A steel strip, 114 mm wide, 12 mm thick and 1030 mm long, lifts half a pallet load: 7.4 kN spread over 1000 mm. It rests on rollers 434 mm each side of its middle and would sag too much alone, so this part stiffens it from below. Taking the strip's underside at mid-length as datum, the rollers' lugs begin at 408 mm each way, and guide posts of 25 mm press-fit size join the part at 295 mm. With the strip down, the guides' tops and the floor of a 46 mm wide notch in each cross wall lie 33 mm below. From 368 to 398 mm, a gear of 132 mm diameter turns beneath, its axis 74 mm down and 43 mm to one side. The need is 200 a year.

Alone, the strip would sag about 16 mm. A bar of 40 × 30 mm, welded beneath it, makes a tee with an inertia of about 388 000 mm⁴ and cuts the sag to 0.7 mm. It is sawn from S355 bright bar, whose flat faces need no machining along most of the length.

The 30 mm height leaves 3 mm above the guides and the notch floors, and the 40 mm width leaves 3 mm each side in the notch. The bar is 812 mm long and stops 2 mm short of each lug, so the tee covers nearly the whole span.

Beyond 360 mm from the middle, the bar is milled down to 10 mm to pass over the gear with 2 mm to spare. The bending moment is lower there, so the stress is about 47 MPa, against 46 MPa at mid-span. The step's corner has a 5 mm radius.

The two post holes are reamed to 25 mm with a lead-in for pressing. Stress beside them is about 56 MPa, the highest in the bar. Mandrels sit in the holes during welding, to keep them true.

CAD program (CadQuery, mm):

```python
"""Lift beam. Welded under its strip from lug to lug, so that the two bend as one tee; the ends are stepped over the gears. Its free face lies at z = 0."""

import cadquery as cq

LEAD_IN = 0.5
POST_D = 25
GUIDE_Y = 295
BEAM_SIZE = (40, 812, 30)
BEAM_STEP_Y = 360
BEAM_END_H = 10
BEAM_STEP_R = 5
SIDES = (-1, 1)

width, length, height = BEAM_SIZE

steps = (
    cq.Workplane("YZ")
    .pushPoints([(s * length / 2, 0) for s in SIDES])
    .rect(length - 2 * BEAM_STEP_Y, 2 * (height - BEAM_END_H))
    .extrude(width / 2, both=True)
    .edges("|X")
    .fillet(BEAM_STEP_R)
)

beam = (
    cq.Workplane("XY", origin=(0, 0, -height))
    .box(*BEAM_SIZE, centered=(True, True, False))
    .cut(steps)
    .faces(">Z")
    .workplane(origin=(0, 0, 0))
    .pushPoints([(0, s * GUIDE_Y) for s in SIDES])
    .cskHole(POST_D, POST_D + 2 * LEAD_IN, 90)
)

result = beam
```
